A thumb latch on pruning shears needs a pivot that also keeps its friction springs pressed to a set height, 60,000 a year. Heights are from the top face of the blade lever, which is 8 mm thick here with a 3.1 mm hole; above it come two disc springs, 10 mm outside, 5.2 mm inside and 0.7 mm high when free, each to be held at 0.55 mm, then the latch, 1.5 mm thick with a 5.2 mm hole. The springs push up with 155 N, the latch can push sideways with about 260 N, and the joint is never taken apart but gets wet.

The spring height must not depend on how hard the tail is set, so a 5 mm shoulder stands on the lever's face. It is 2.6 mm long: two springs at 0.55 mm plus the 1.5 mm latch. The head above is 8.4 mm across, which leaves a 1.6 mm ring bearing on the latch around its hole, and its top is crowned.

Below the shoulder a 3 mm shank passes through the lever. At 260 N it sees 260 / 7.1 = 37 MPa in shear, while the shoulder's seat takes the tilt, so soft steel is strong enough. Soft steel is also what the tail needs: C10C is cold headed, tumbled and nickel plated, then the tail is formed behind the lever on an orbital riveter to 4.8 mm across and 1.4 mm high, with a rounded edge. The riveter's light force leaves the shoulder at its length.

The model, in FreeCAD:

```python
"""Latch rivet."""

import math

import FreeCAD as App
import Part
from FreeCAD import Vector

BLADE_T = 4
LAND_T = BLADE_T
LATCH_T = 1.5
RIVET_HEAD_D, RIVET_HEAD_H, RIVET_RIM, RIVET_FLAT_D, RIVET_CROWN_R = 8.4, 2.2, 0.6, 2, 6
RIVET_SHOULDER_D = 5
RIVET_D = 3
RIVET_TAIL_D = 4.8
RIVET_TAIL_H = 1.4
DISC_T = 0.4
DISC_FREE = 0.7
DISC_H = (DISC_FREE + DISC_T) / 2  # pressed half flat: 155 N, whose friction holds the latch against about 7 N at the tab
STACK_H = 2 * DISC_H


def rivet_shank(tail):
    """The rivet from the blade lever's top face (z = 0), with a plain tail of that length past the lever's back."""
    under = STACK_H + LATCH_T
    end = -LAND_T - BLADE_T - tail
    points = [
        Vector(RIVET_FLAT_D / 2, 0, under + RIVET_HEAD_H),
        Vector(0, 0, under + RIVET_HEAD_H),
        Vector(0, 0, end),
        Vector(RIVET_D / 2, 0, end),
        Vector(RIVET_D / 2, 0, 0),
        Vector(RIVET_SHOULDER_D / 2, 0, 0),
        Vector(RIVET_SHOULDER_D / 2, 0, under),
        Vector(RIVET_HEAD_D / 2, 0, under),
        Vector(RIVET_HEAD_D / 2, 0, under + RIVET_RIM),
    ]
    rim, flat = points[-1], points[0]
    chord = flat - rim
    sagitta = RIVET_CROWN_R - math.sqrt(RIVET_CROWN_R**2 - (chord.Length / 2) ** 2)
    outward = Vector(chord.z, 0, -chord.x).normalize()
    crown = Part.Arc(rim, (rim + flat) * 0.5 + outward * sagitta, flat).toShape()
    profile = Part.Wire(Part.makePolygon(points).Edges + [crown])
    return Part.Face(profile).revolve(Vector(0, 0, 0), Vector(0, 0, 1), 360)


tail = Part.makeCylinder(RIVET_TAIL_D / 2, RIVET_TAIL_H, Vector(0, 0, -LAND_T - BLADE_T - RIVET_TAIL_H))
tail_end = min(tail.Faces, key=lambda face: face.CenterOfMass.z)
tail = tail.makeFillet(0.6 * RIVET_TAIL_H, tail_end.Edges)

result = rivet_shank(0).fuse(tail)
Part.show(result)
```
